Background: a drone's 3.7 kg battery is pushed forward into the nose by hand, from below, and this part receives its front end. 150 a year.

Datum: the middle of the battery's front face at its underside; x forward, z up.
- The battery is 98 mm high, with a flat underside 64 mm wide and rounded edges.
- It arrives sliding forward and may sag by 3 mm.
- Two foam pads, 30 x 10 x 5 mm, go between it and the part, squeezed to 4 mm.
- Lower skin, inner face: about z -17 at x -29 and -10 at x 4 on the centreline, rising 7 to 9 mm toward y ±36. Upper skin: about z 95 to 104 at x 4 to 16. Exact surfaces come from the skins; bond to both.
- A 2.2 mm lead and a 4 mm hose run forward near the centreline.
- Loads: half the battery's weight at 6 g, 110 N down; 220 N forward.

The part has to guide, carry and stop the battery, so it has a ramp, a bed and two posts. The ramp climbs 4 mm over its first 10 mm, enough to catch a nose that sags by 3. The bed ahead of it is level with the battery's underside and supports the last 19 mm; 110 N there is under 0.1 MPa.

The posts stand 4 mm ahead of the battery and carry the foam pads. Each is 12 mm thick and 24 mm wide, and is bonded to the skins at both ends, so a forward shove goes into both. The 24 mm gap between them passes the lead and the hose.

The whole part is 72 mm wide, a little more than the battery's flat. At the bed's outer front corners the skin rises until only about 0.4 mm of plastic is left, which the skin backs up; the battery's flat ends 4 mm short of them both ways.

Printed ASA fits both curved skins without a mould.

The model, in build123d:

```python
"""Battery cradle. The battery's nose slides up its ramp onto its bed, and against the cushions on its two posts.

Drawn in the aircraft's axes, x forward and z up: the brief's datum lies at x = 517, y = 0, z = -140.
"""

import math
from functools import cache
from build123d import *

HALF_SPAN = 1500
BOOM_Y = 450
STATIONS = (0.15, 0.45, 0.8)
WING_ROWS = [
    (0, 612, -98, -306, -36, 69, 94, 66, 74, 116, 89),
    (32, 594, -100, -301, -35, 72, 95, 64, 70, 114, 87),
    (62, 549, -93, -271, -28, 68, 89, 55, 67, 112, 82),
    (86, 487, -80, -250, -24, 63, 81, 45, 68, 103, 68),
    (106, 420, -65, -234, -23, 60, 73, 36, 62, 77, 47),
    (126, 353, -46, -219, -24, 55, 64, 30, 44, 44, 27),
    (152, 285, -25, -201, -25, 47, 52, 25, 33, 26, 15),
    (190, 237, -10, -184, -25, 39, 43, 23, 26, 18, 9),
    (250, 214, -6, -176, -24, 36, 41, 22, 22, 17, 7),
    (350, 207, -5, -178, -21, 34, 41, 22, 19, 17, 6),
    (502, 194, -2, -182, -15, 32, 42, 22, 18, 16, 5),
    (700, 166, 0, -193, -9, 27, 36, 17, 14, 12, 3),
    (900, 133, 6, -198, 3, 23, 30, 14, 11, 8, 2),
    (1100, 88, 15, -202, 15, 19, 24, 12, 8, 6, 2),
    (1280, 23, 26, -206, 26, 15, 19, 10, 6, 4, 2),
    (1390, -42, 34, -211, 33, 11, 14, 7, 5, 4, 2),
    (1450, -106, 37, -218, 37, 7, 9, 5, 4, 3, 2),
    (1482, -178, 48, -239, 48, 4, 5, 3, 3, 3, 2),
    (HALF_SPAN, -233, 64, -258, 64, 2, 2, 1, 2, 2, 1),
]
TAIL_TOP_Y = 126
TAIL_TOP_Z = 261
TAIL_BLEND = 10  # the top runs round into each slope over so much to either side of their corner
TAIL_BEND = [TAIL_TOP_Y + TAIL_BLEND * k / 2 for k in range(-2, 3)]
TAIL_SLOPE = math.atan2(TAIL_TOP_Z, BOOM_Y - TAIL_TOP_Y)
TAIL_ROWS = [
    (TAIL_TOP_Y, -874, TAIL_TOP_Z, -1044, TAIL_TOP_Z, 7, 8, 4, 7, 8, 4),
    (BOOM_Y, -839, 0, -1091, 0, 16, 18, 8, 16, 18, 8),
]
SKIN, EDGE, LAND = 1.25, 2, 3.5  # wall, trailing edge, and the bonded seam at the leading edge
SKIN_DRAFT, BOND = 0.06, 0.15  # slope of a seam's inner face; glue line of filled epoxy
NACELLE_R = 31
NACELLE_FADE = 14
WING, TAIL = "wing", "tail"
UPPER, LOWER, LEFT, RIGHT = 1, -1, 1, -1
THICK_PLY = 6
TRAY_Z = -39
BATTERY_X = 442
BATTERY = (150, 132, 98)
CRADLE_X = 488
CRADLE_WIDTH = 72
CRADLE_POST = (12, 24)
CUSHION_GAP = 4


def halve(holds, low, high):
    """Where, between low and high, a condition stops holding."""
    for _ in range(26):
        middle = (low + high) / 2
        low, high = (middle, high) if holds(middle) else (low, middle)
    return middle


def steered(u):
    """The wing's section at row number u: the rows steer it as the points of a B-spline do, which keeps the skin fair."""
    rows = [(-WING_ROWS[1][0], *WING_ROWS[1][1:]), *WING_ROWS, [2 * a - b for a, b in zip(WING_ROWS[-1], WING_ROWS[-2])]]
    k = min(max(int(u), 0), len(rows) - 4)
    t = u - k
    weights = ((1 - t) ** 3, 3 * t**3 - 6 * t * t + 4, 3 * t * (1 + t - t * t) + 1, t**3)
    return [sum(w * v for w, v in zip(weights, column)) / 6 for column in zip(*rows[k : k + 4])]


@cache
def row_at(kind, y):
    if kind == WING:
        return steered(halve(lambda u: steered(u)[0] < abs(y), -0.5, len(WING_ROWS) - 0.5))[1:]
    (top, foot), out = TAIL_ROWS, abs(y) - TAIL_TOP_Y
    out = (out + TAIL_BLEND) ** 2 / (4 * TAIL_BLEND) if abs(out) < TAIL_BLEND else max(out, 0)
    return [p + (q - p) * out / (foot[0] - top[0]) for p, q in zip(top[1:], foot[1:])]


def skin_point(kind, y, t):
    """The outside at y: t runs from -1, the trailing edge below, over 0, the leading edge, to 1 above."""
    x0, z0, x1, z1, *heights = row_at(kind, y)
    s, form = 1 - math.cos(t * math.pi / 2), lambda s: math.sqrt(s) * (1 - s)
    full = sum(h / form(a) * math.prod((s - b) / (a - b) for b in STATIONS if b != a) for a, h in zip(STATIONS, heights[:3] if t > 0 else heights[3:]))
    nacelle = (kind == WING) * NACELLE_R * math.exp(-abs(y / (NACELLE_R + 3)) ** 2.6) * s**NACELLE_FADE
    edge = EDGE / 2 / (math.cos(TAIL_SLOPE) if kind == TAIL else 1)
    return x0 + (x1 - x0) * s, z0 + (z1 - z0) * s + math.copysign(full * form(s) + edge * s + nacelle, t)


def under_skin(kind, y, t, depth):
    """The point of the section at y that lies so deep under the outside."""
    x, z = skin_point(kind, y, t)
    (xa, za), (xb, zb) = skin_point(kind, y, t - 0.002), skin_point(kind, y, t + 0.002)
    run = math.hypot(xb - xa, zb - za)
    nx, nz = (za - zb) / run, (xb - xa) / run
    (xa, za), (xb, zb) = skin_point(kind, abs(y), t), skin_point(kind, abs(y) + 0.1, t)
    depth *= math.hypot(1, ((xb - xa) * nx + (zb - za) * nz) / 0.1)
    return x + nx * depth, z + nz * depth


@cache
def room_ends(kind, y, side):
    """The values of t between which the skin is one wall thick; outside them lie its two seams."""
    x0, _, x1, *_ = row_at(kind, y)
    land = LAND * math.hypot(1, (row_at(kind, abs(y) + 0.1)[0] - x0) / 0.1)
    start = halve(lambda t: under_skin(kind, y, side * t, SKIN)[0] > x0 - land, 0.01, 0.5)
    return start, math.acos(min(2 * LAND / (x0 - x1), 0.2)) * 2 / math.pi


def spline(y, points):
    return Edge.make_spline([(x, y, z) for x, z in points], parameters=list(range(len(points))))


def section(y, curve, corners):
    """A curve at y, closed by straight lines over the corners."""
    ends = [(x, y, z) for x, z in (curve[-1], *corners, curve[0])]
    return Wire([spline(y, curve), *(Edge.make_line(a, b) for a, b in zip(ends, ends[1:]))])


def room_section(kind, y, side, depth):
    start, end = room_ends(kind, y, side)
    curve = [under_skin(kind, y, side * (start + (end - start) * k / 18), depth) for k in range(19)]
    return section(y, curve, [(x + way * SKIN_DRAFT * 50, z - side * 50) for way, (x, z) in ((-1, curve[-1]), (1, curve[0]))])


def stations(kind, y0, y1):
    if kind == TAIL:
        return [y0, *sorted(hand * y for hand in (LEFT, RIGHT) for y in TAIL_BEND if y0 < hand * y < y1), y1]
    u0, u1 = (math.copysign(halve(lambda u: steered(u)[0] < abs(y), 0, len(WING_ROWS)), y) for y in (y0, y1))
    steps = max(round((u1 - u0) * 3), 4)
    return [y0, *(round(math.copysign(steered(abs(u))[0], u), 3) for u in (u0 + (u1 - u0) * k / steps for k in range(1, steps))), y1]


def lofted(kind, sections):
    """The solid through the sections at a skin's stations. The tail is straight but for its two bends."""
    if kind == WING or len(sections) == 2:
        return Solid.make_loft(sections, ruled=kind == TAIL)
    ends = sorted({0, len(sections) - 1, *(k for k, wire in enumerate(sections) if round(abs(wire.vertices()[0].Y), 3) in (TAIL_BEND[0], TAIL_BEND[-1]))})
    faces = [face for a, b in zip(ends, ends[1:]) for face in Shell.make_loft(sections[a : b + 1], ruled=b == a + 1).faces()]
    return Solid(Shell([Face(sections[0]), *faces, Face(sections[-1])]))


@cache
def room_solid(kind, y0, y1, side, depth=SKIN):
    """All that lies deeper than depth under the upper or lower skin."""
    return lofted(kind, [room_section(kind, y, side, depth) for y in stations(kind, y0, y1)])


def block(x0, x1, y0, y1, z0, z1):
    return Solid.make_box(x1 - x0, y1 - y0, z1 - z0, Plane((x0, y0, z0)))


PITOT_Z = row_at(WING, 0)[1]
TRAY_UNDER = TRAY_Z - THICK_PLY / 2
BATTERY_FRONT = BATTERY_X + BATTERY[0] / 2
BATTERY_UNDER = TRAY_UNDER - BATTERY[2]


def within_skins(x0, x1, y0, y1, level):
    """A block between the centre section's skins, a glue line clear of both: its parts over and under that level."""
    return [block(x0, x1, y0, y1, *sorted((level, level + side * 100))) & room_solid(WING, y0 - 40, y1 + 40, side, SKIN + BOND) for side in (UPPER, LOWER)]


post, half = BATTERY_FRONT + CUSHION_GAP, CRADLE_WIDTH / 2
with BuildPart() as cradle:
    add(within_skins(CRADLE_X, post + CRADLE_POST[0], -half, half, PITOT_Z))
    with BuildSketch(Plane.XZ):
        Polygon((CRADLE_X, BATTERY_UNDER - 4), (CRADLE_X + 10, BATTERY_UNDER), (post, BATTERY_UNDER), (post, 0), (CRADLE_X, 0), align=None)
    extrude(amount=half, both=True, mode=Mode.SUBTRACT)
    add(block(post, post + CRADLE_POST[0], CRADLE_POST[1] - half, half - CRADLE_POST[1], BATTERY_UNDER, 0), mode=Mode.SUBTRACT)

result = cradle.part
```
